Sealing band for a pneumatic piston that works in both directions.

The piston has a groove 3.4 mm wide with a root diameter of 61 mm, between lands of diameter 67 mm. A nitrile O-ring, 61 x 2.5 mm, lies at the bottom and serves as the spring. The band goes over it and rubs on an anodised bore of 68 mm.

It must hold 8.4 bar from either side, slide 40 mm a stroke at 80 mm/s with grease from assembly only, and work from -20 to +80 °C. A separate guide ring carries the side load. The piston is one piece, so the band has to pass over its land undamaged. Two pistons go into each of 8,000 actuators a year.

The band has to wear well, yet stretch over the piston's land. A tough polyurethane of 55 Shore D does both: the inside stretches from 65 to 67 mm, only 3%, so the ring needs no cut that could leak.

It is a plain rectangle, 1.5 mm thick and 3.2 mm wide. The thickness leaves 2 mm between band and groove root for the 2.5 mm O-ring, which is squeezed by a fifth and presses the band against the bore. The width leaves 0.2 mm of float in the groove, so air can get behind the band from whichever side has pressure and help to press it out.

Injection moulding suits 16,000 a year. The mould parts at one end face, which keeps flash off the sealing surface. The outside is drawn at the bore's 68 mm, as it sits in service. Drag and wear in the greased bore are to be tested.

CAD program (FreeCAD, mm):

```python
"""Sliding seal. A polyurethane band as it sits in the bore: the O-ring beneath presses it out."""

import FreeCAD as App
import Part
from FreeCAD import Vector

BORE = 68
BAND_WIDTH = 3.2
BAND_THICK = 1.5

base = Vector(0, 0, -BAND_WIDTH / 2)
outer = Part.makeCylinder(BORE / 2, BAND_WIDTH, base)
inner = Part.makeCylinder(BORE / 2 - BAND_THICK, BAND_WIDTH, base)
band = outer.cut(inner)

result = band
Part.show(result)
```
